When a floating pool robot of 5.5 kg, loaded, meets the wall, its front right corner arrives first. This part takes the knock and must not mark tile or liner. Speed stays below 0.44 m/s, so a hit is about 0.5 J at most.

Interfaces, in mm, x outboard from amidships, y aft, z up from the ground:
- The float's flange, z 116.5 to 119, with its edge through (200, −265), (221, −252), (233, −233), (238, −205).
- The float's bow under the flange: front at y −253, outer side at x 221, corner R28.
- Screws from below into the deck at (189, −260.5) and (225, −228), each in a steel sleeve 4.2 across and 14.5 long, with a 7 mm flange at z 102.
- Nothing else within 15 mm outside the edge.

Chlorinated water and sun, all season. 30,000 a year.

TPU gives under a knock and springs back, and it can be injection moulded with the sleeves' seats in it. The bumper wraps the flange's edge and stands 5 mm proud at z 117.5, so rubber touches the wall before the hard rim does. Below that the face slopes back under the flange to z 103.

Below the flange it is hollow and open toward the float, cored from above where the flange covers the opening. Floor, ends and sloping face are 3 mm thick, the upright face above them about 6 mm. The hollow lets the sloping face bend inward, but not the line that touches the wall: there a solid lip, 4.8 mm thick and 2.5 mm high, has the flange's edge 0.2 mm behind it and is squeezed. In TPU of 85 Shore A, about 20 N/mm², 20 mm of this lip has a stiffness of 20 × 20 × 2.5 / 4.8 = 208 N/mm, and takes 0.5 J in √(2 × 500 / 208) = 2.2 mm, so the rim stays off the wall. The inner side follows the float's bow with 0.3 mm clearance.

Soft plastic creeps under a screw head. Each screw therefore clamps its steel sleeve against the float, in a stub 9.5 mm across, whose hole is 4.4 mm wide at the top. Only the sleeve's flange presses on the TPU, by its own 0.5 mm.

CAD program (build123d, mm):

```python
"""Starboard bow bumper. Here x points to port, so the finished piece lies at negative x; y and z are the brief's."""

import math
from functools import cache
from itertools import accumulate
from build123d import *

WALL = 2.5
DRAFT = 1.5
RIB_DRAFT = 0.6
GAP = 0.3  # between neighbouring mouldings
RIM_Z = 119  # where the deck meets the floats
DECK_STATIONS = [
    ((0, -281), (0, -278, 139), (0, -220, None), (0, -205, 0)),
    ((65, -279), (65, -276, 139), (58, -220, None), (55, -205, 0)),
    ((125, -274), (124, -271, 138), (112, -220, None), (105, -205, 0)),
    ((172, -269), (171, -266, 137), (145, -220, None), (137, -205, 0)),
    ((200, -265), (197, -261, 137), (162, -217, None), (152, -204, 0)),
    ((221, -252), (213, -251, 137), (174, -209, None), (162, -199, 0)),
    ((233, -233), (221, -233, 138), (180, -197, 162), (168, -189, 0)),
    ((238, -205), (224, -205, 140), (182, -178, 164), (169, -172, 1)),
    ((240, -140), (226, -140, 143), (184, -125, 170), (169, -120, 3)),
    ((242, -50), (225, -50, 150), (187, -50, 176), (169, -50, 5)),
    ((241, 35), (217, 35, 161), (192, 32, 179), (169, 30, 5)),
    ((239, 110), (214, 108, 162), (199, 105, 176), (169, 90, 3)),
    ((237, 170), (221, 166, 151), (207, 160, 171), (169, 128, 1)),
    ((235, 215), (224, 208, 144), (213, 201, 166), (168, 146, 0)),
    ((227, 243), (218, 236, 140), (206, 226, 162), (165, 159, 0)),
    ((207, 262), (200, 255, 139), (189, 240, 159), (157, 168, 0)),
    ((175, 271), (170, 265, 139), (161, 246, 158), (143, 172, 0)),
    ((125, 276), (122, 270, 139), (116, 250, 158), (110, 174, 0)),
    ((65, 280), (64, 274, 139), (61, 253, 159), (60, 175, 0)),
    ((0, 281), (0, 275, 139), (0, 254, 159), (0, 176, 0)),
]
BUMPER_Z, BUMPER_PROUD, BUMPER_WALL = 103, 5, 3
BUMPER_ROWS = [(BUMPER_Z, -7), (113, BUMPER_PROUD - 0.2), (117.5, BUMPER_PROUD), (RIM_Z, 3)]  # height, offset from the rim
BUMPER_ENDS = {"bow": [(177, -230, 0), (177, -268, 0), (194, -285, 0), (260, -285, 0), (260, -240, 0), (239, -211, 0), (196, -211, 0)],
               "stern": [(166, 235, 0), (200, 199, 0), (237, 199, 0), (260, 230, 0), (260, 295, 0), (188, 295, 0), (166, 277, 0)]}
BUMPER_SCREWS = {"bow": [(189, -260.5), (225, -228)], "stern": [(227.5, 209), (181, 262.5)]}
BUMPER_STUB_D, BUMPER_STUB_Z = 9.5, 102
LIMITER_D = 4.2
HULL_IN, HULL_OUT, HULL_STERN = 153.5, 221, 254
QUARTER_R = 42
HULL_PLAN = [(HULL_IN, HULL_STERN, 11), (HULL_IN, -198, 80), (170, -250, 12), (HULL_OUT, -253, 28), (HULL_OUT, HULL_STERN, QUARTER_R)]
STEP = 2
UP = (Align.CENTER, Align.CENTER, Align.MIN)
DOWN = (Align.CENTER, Align.CENTER, Align.MAX)


def slope(degrees):
    return math.tan(math.radians(degrees))


def grown(corners, grow):
    """Corners (x, y, radius), anticlockwise, with the sides between them moved out by grow."""
    points = [Vector(x, y) for x, y, _ in corners]
    pairs = list(zip(points, points[1:] + points[:1]))
    way = math.copysign(1, sum(a.cross(b).Z for a, b in pairs))
    sides = [(b - a).normalized() for a, b in pairs]
    moved = []
    for point, (_, _, r), before, after in zip(points, corners, sides[-1:] + sides, sides):
        turn = before.cross(after).Z * way
        if abs(turn) > 1e-6:
            corner = point + (before + after).cross(Vector(0, 0, way)) * (grow / (1 + before.dot(after)))
            moved.append((corner.X, corner.Y, max(r + math.copysign(1, turn) * grow, 0.5) if r else 0))
    return moved[::int(way)]


def outline(corners, grow=0):
    """A face through corners (x, y, radius), with its sides moved out by grow."""
    corners = grown(corners, grow)
    with BuildSketch() as sketch:
        Polygon(*(corner[:2] for corner in corners), align=None)
        for x, y, r in corners:
            if r:
                fillet(sketch.vertices().sort_by_distance((x, y))[0], r)
    return sketch.face()


def raised(face, base, height, draft=DRAFT):
    """The face drawn up from the height or plane base, narrowing by the draft."""
    plane = base if isinstance(base, Plane) else Plane.XY.offset(base)
    solid = Solid.extrude_taper(face, (0, 0, height), draft) if draft else Solid.extrude(face, (0, 0, height))
    return plane * solid


def sunk(face, top, depth, draft=DRAFT):
    """The face drawn down from the height or plane top, narrowing by the draft."""
    plane = top if isinstance(top, Plane) else Plane.XY.offset(top)
    return plane * raised(face, 0, depth, draft).mirror(Plane.XY)


def peg(d, height, draft=RIB_DRAFT, mode=Mode.ADD):
    """A round post or core pin at the current locations, d across there; it runs up or down by height and narrows by the draft."""
    end = d / 2 - abs(height) * slope(draft)
    if height > 0:
        Cone(d / 2, end, height, align=UP, mode=mode)
    else:
        Cone(end, d / 2, -height, align=DOWN, mode=mode)


def at(points, z):
    return [(x, y, z) for x, y in points]


def ring(half):
    """A closed curve through one point of each deck station, on both sides."""
    steps = [(math.dist(a[0], b[0]) + math.dist(a[3][:2], b[3][:2])) / 2 for a, b in zip(DECK_STATIONS, DECK_STATIONS[1:])]
    ends = [Vector(half[1].X / steps[0], 0, 0), Vector(-half[-2].X / steps[-1], 0, 0)]
    side = Edge.make_spline(half, ends, parameters=[0, *accumulate(steps)], scale=False)
    return Wire([side, side.mirror(Plane.YZ)])


def along(half, k):
    """The way that a ring runs at station k."""
    if k in (0, len(half) - 1):
        return Vector(-1 if k else 1, 0, 0)
    return ((half[k + 1] - half[k]).normalized() + (half[k] - half[k - 1]).normalized()).normalized()


def rim(grow, z):
    """The deck's edge in plan, moved out by grow, at height z."""
    half = [Vector(*station[0], z) for station in DECK_STATIONS]
    return ring([p + along(half, k).cross(Vector(0, 0, 1)) * grow for k, p in enumerate(half)])


HULL_TOP = RIM_Z + 1  # the float's room is cut from a little above the rim


def bumper_form(end, inset):
    """A bumper's body before the float is taken out of it."""
    rows = BUMPER_ROWS if not inset else [(BUMPER_Z + inset, BUMPER_ROWS[0][1] - 0.4 * inset), *((z + 0.6 * inset, out - inset) for z, out in BUMPER_ROWS[1:3])]
    with BuildPart() as form:
        add(Solid.make_loft([rim(out, z) for z, out in rows], ruled=True))
        add(sunk(outline(BUMPER_ENDS[end], -inset), RIM_Z + 3, 25), mode=Mode.INTERSECT)
    return form.part


def float_corner(end, grow, depth):
    """The room that the float takes out of a bumper."""
    quarter = [(140, HULL_STERN + STEP, 0), (140, 0, 0), (HULL_OUT + STEP, 0, 0), (HULL_OUT + STEP, HULL_STERN + STEP, QUARTER_R + STEP)]
    return sunk(outline(HULL_PLAN if end == "bow" else quarter, grow), HULL_TOP, depth)


@cache
def bumper(end):
    with BuildPart() as pocket:  # cored from above, under the float's flange
        add(bumper_form(end, BUMPER_WALL))
        extrude(Face(rim(-1, RIM_Z - WALL)), 15, dir=(0, 0, -1), mode=Mode.INTERSECT)
    with BuildPart() as piece:
        add(bumper_form(end, 0))
        add(pocket.part, mode=Mode.SUBTRACT)
        with Locations(*at(BUMPER_SCREWS[end], BUMPER_STUB_Z)):
            peg(BUMPER_STUB_D, 2, -DRAFT)
        with Locations(*at(BUMPER_SCREWS[end], BUMPER_STUB_Z + 2)):
            peg(BUMPER_STUB_D + 4 * slope(DRAFT), RIM_Z - WALL - BUMPER_STUB_Z - 2, DRAFT)
        add(Solid.make_loft([rim(0.2, RIM_Z - WALL), rim(0.3, RIM_Z + 1)], ruled=True), mode=Mode.SUBTRACT)
        add(float_corner(end, GAP, 25), mode=Mode.SUBTRACT)
        with Locations(*at(BUMPER_SCREWS[end], RIM_Z - WALL)):
            peg(LIMITER_D + 0.2, -16, RIB_DRAFT, Mode.SUBTRACT)
    return piece.part


port_piece = bumper("bow")

with BuildPart() as piece:
    mirror(port_piece, Plane.YZ)

result = piece.part
```
